Two sections of an underwater vehicle's hull are held together by radial screws. Each screw sits in a pocket in the outer ring, and this part carries its head there.

- The ring's outside radius is 275 mm. The pocket is 40 mm across, with a flat floor at radius 260 and an 11 mm hole. Because the ring is round, the pocket is only 14.3 mm deep at its shallowest rim.
- Only 3.5 mm of ring is left under the floor, so the clamping force must be spread.
- The screw is M10 × 20, with a head 16 mm across and 10 mm high. Its thread starts 4.3 mm below the pocket's floor and needs at least 10 mm of engagement.
- Clamping force: 5 kN.
- Nothing may stand proud of the hull.
- Sea water; the joint is opened for service.
- 300 a year.

The screw and the hull's curve squeeze the height from both sides. With a 4 mm base, the M10 × 20 reaches 20 − 4 − 4.3 = 11.7 mm into its thread, and the head ends 14 mm above the pocket's floor, just under the 14.3 mm rim. A 5 mm base would bring the head up to the hull's skin.

The cup is 39.6 mm across, so it drops into the pocket with 0.2 mm all round. It spreads 5 kN over about 1,075 mm², or 4.7 MPa on the thin ring. The head alone would press with 47 MPa.

I turn it from 6061-T6 bar in one chucking and part it off. Black anodising protects it from the sea and separates it from the steel screw. The wall rises to the full 14 mm round a 30 mm bore, with a 2 mm chamfer at its mouth, and lines the pocket.

CAD program (FreeCAD, mm):

```python
"""Joint cup."""

import FreeCAD as App
import Part
from FreeCAD import Vector

CLEAR = {3: 3.4, 4: 4.5, 5: 5.5, 6: 6.6, 8: 9, 10: 11, 12: 13.5}  # ISO 273 medium
CUP_D = 40
CUP_H = 14
CUP_BASE = 4
CUP_BORE = 30


def half(points):
    """The half section (r, z) of a round piece."""
    corners = [Vector(r, 0, z) for r, z in points]
    return Part.Face(Part.makePolygon(corners + corners[:1]))


def make_joint_cup():
    r = CUP_D / 2 - 0.2
    section = half([
        (CLEAR[10] / 2, 0),
        (r - 0.5, 0),
        (r, 0.5),
        (r, CUP_H),
        (CUP_BORE / 2 + 2, CUP_H),
        (CUP_BORE / 2, CUP_H - 2),
        (CUP_BORE / 2, CUP_BASE),
        (CLEAR[10] / 2, CUP_BASE),
    ])
    return section.revolve(Vector(0, 0, 0), Vector(0, 0, 1), 360)


result = make_joint_cup()
Part.show(result)
```
